This part covers the right flank of a floor sweeper. Positions are given as (mm behind the main axle, mm above the floor). Neighbouring skins begin at −279 and 690.5, and their lower edges are at 80; a light strip bounds the top, climbing at 52 degrees from about (−278, 591), then bending through a 125 mm radius to run level at 985. The frame offers M4 threads at (−266.5, 458), (−193, 609), (87, 274), (87, 592), (539, 274), (539, 592), (364, 173), (364, 831), (684, 239) and (684, 568). A brush arm moves through the skin ahead of −132, between heights 116 and 197, inside a trim frame with M3 screws at (−118, 167) and (−182, 204). A camera pod needs 3.5 mm screws at (508, 832) and (575, 778), and a 12 mm cable bush at (535, 808). People brush against it. 300 a year.

About 0.8 m² of skin has to come off for service, so weight and a flat shape matter most. In 1.5 mm 5052 aluminium the panel weighs about 3.2 kg; in steel it would weigh over 9 kg. It is laser-cut with every opening in one pass, has no bends, and is powder coated.

It runs from 278 mm ahead of the axle to 689.5 mm behind, which leaves narrow seams to its neighbours, and its lower edge is 80 mm above the floor.

Ten 4.8 mm holes give the M4 screws some play for the frame's error. The arm's opening is a notch that is open at the front edge, so the panel slides off past the arm instead of over it. The notch also runs down through the lower edge. If it ends at 116, it leaves a strip below, 146 mm long and 36 mm high, that nothing holds at its front end: it gives about 1.5 mm for each newton there and stays bent from about 18 N, so a passing leg can spoil it, and once bent outward it catches on people. The trim frame's designer is asked to leave off the frame's lower side ahead of −132, 143 mm long and 14 mm high, since it has no skin behind it. Two 4.2 mm holes take pressed-in M3 nuts for the trim frame, since 1.5 mm sheet is too thin for a thread.

The model, in build123d:

```python
"""Right panel."""

import math
from build123d import *

HALF = 325  # half the body's width
NOSE_X, TAIL_X = -524, 780
SILL_Z = 80
SKIN = 1.5  # sheet panels
GAP = 1  # seam between panels
SLOPE = 52  # the light strip runs level round the nose, climbs, and runs level again
KNEE_X, KNEE_Z, KNEE_R = -426, 410, 180
BROW_Z, BROW_R = 990, 130
STRIP_H = 10
MAST_Z = 1200
SEAM_X, CORNER_X = -279, 690  # upright seams: nose to side, side to rear corner
ARM_WINDOW_X, ARM_WINDOW_Z1 = -132, 197  # rear edge and top of the arm's notch
HATCH_X, HATCH_Z0, HATCH_Z1 = 398, 731, 959.5
TUBE = 25
FRONT_POST_X, MID_POST_X, REAR_POST_X = SEAM_X + TUBE / 2, 364, 700
LOW_RAIL_Z = 274
MID_RAIL_Z = 592
SLOPE_TUBE_UP = -61
SKIN_HOLE = 4.8
CLINCH_NUTS = {3: (4.2, 6.3, 1.5), 4: (5.4, 7.9, 2), 6: (8.7, 11, 4)}  # hole, diameter, height
CABLE_HOLE = 12
SIDES = -1, 1  # left, right
RIGHT = (0, 1, 0)
AFT = (1, 0, 0)
MAX = (Align.CENTER, Align.CENTER, Align.MAX)


def sin(a):
    return math.sin(math.radians(a))


def cos(a):
    return math.cos(math.radians(a))


def tan(a):
    return math.tan(math.radians(a))


def on_slope(s, up, y=0):
    """The point s along the strip's slope from its knee and up above it."""
    return (KNEE_X + s * cos(SLOPE) - up * sin(SLOPE), y, KNEE_Z + s * sin(SLOPE) + up * cos(SLOPE))


def side_plane(y):
    """Sketches read (x, z); they extrude toward -y."""
    return Plane((0, y, 0), (1, 0, 0), (0, -1, 0))


def outline(*corners):
    """A face through corners (u, v) or (u, v, radius)."""
    face = Face(Wire.make_polygon([c[:2] for c in corners]))
    for c in corners:
        if len(c) > 2:
            face = face.fillet_2d(c[2], [min(face.vertices(), key=lambda v: math.dist((v.X, v.Y), c[:2]))])
    return face if face.normal_at().Z > 0 else -face


def under_strip(up):
    """Side view of all that lies under a line so far above the light strip's middle."""
    lean = up * tan(SLOPE / 2)
    brow_x = KNEE_X + (BROW_Z - KNEE_Z) / tan(SLOPE)
    return outline((NOSE_X - 80, 0), (TAIL_X + 80, 0), (TAIL_X + 80, BROW_Z + up), (brow_x - lean, BROW_Z + up, BROW_R + up),
                   (KNEE_X - lean, KNEE_Z + up, KNEE_R - up), (NOSE_X - 80, KNEE_Z + up))


def facing(at, way, x=None):
    """A place whose z axis points that way."""
    return Plane(Vector(at), x or (RIGHT if abs(way[0]) > 0.9 else AFT), way).location


def bore(d, depth, places, before=0):
    """Holes that go in against each place's z axis."""
    with Locations(*[place * Pos(0, 0, before) for place in places]):
        Cylinder(d / 2, depth + before, align=MAX, mode=Mode.SUBTRACT)


PANEL_HOLES = [(FRONT_POST_X, 458), on_slope(300, SLOPE_TUBE_UP)[::2], (87, LOW_RAIL_Z), (87, MID_RAIL_Z), (539, LOW_RAIL_Z), (539, MID_RAIL_Z),
               (MID_POST_X, 173), (MID_POST_X, 831), (REAR_POST_X - 16, 239), (REAR_POST_X - 16, 568)]
PANEL_SCREWS = [facing((x, s * HALF, z), (0, s, 0)) for s in SIDES for x, z in PANEL_HOLES]
BEZEL_SCREWS = [facing((x, s * (HALF + SKIN), z), (0, s, 0)) for s in SIDES for x, z in ((-118, 167), (-182, 204))]
POD_HOLES, POD_CABLE = ((508, 832), (575, 778)), (535, 808)
POD_SCREWS = [facing((x, s * (HALF - SKIN), z), (0, -s, 0)) for s in SIDES for x, z in POD_HOLES]
POD_CABLES = [facing((POD_CABLE[0], s * HALF, POD_CABLE[1]), (0, s, 0)) for s in SIDES]
PANEL_UP = -STRIP_H / 2 - 0.5  # top edge of the panels, under the strip


def pod_holes(s):
    bore(4, 5, POD_SCREWS[2:] if s > 0 else POD_SCREWS[:2])
    bore(CABLE_HOLE, 5, [POD_CABLES[s > 0]])


s = 1

with BuildPart() as panel:
    with BuildSketch(side_plane(s * (HALF - SKIN / 2))):
        add(under_strip(PANEL_UP))
        # the arm's notch runs down through the lower edge, so that no loose strip is left below it
        add(outline((ARM_WINDOW_X, SILL_Z, 2), (CORNER_X - GAP / 2, SILL_Z, 2), (CORNER_X - GAP / 2, MAST_Z), (SEAM_X + GAP, MAST_Z),
                    (SEAM_X + GAP, ARM_WINDOW_Z1, 2), (ARM_WINDOW_X, ARM_WINDOW_Z1, 4)), mode=Mode.INTERSECT)
        if s < 0:
            add(outline((HATCH_X, HATCH_Z0, 3), (TAIL_X, HATCH_Z0), (TAIL_X, HATCH_Z1), (HATCH_X, HATCH_Z1, 3)), mode=Mode.SUBTRACT)
    extrude(amount=SKIN / 2, both=True)
    bore(SKIN_HOLE, 5, PANEL_SCREWS)
    bore(CLINCH_NUTS[3][0], 5, BEZEL_SCREWS)
    if s > 0:  # the camera pod's screws and cable
        pod_holes(s)

result = panel.part
```
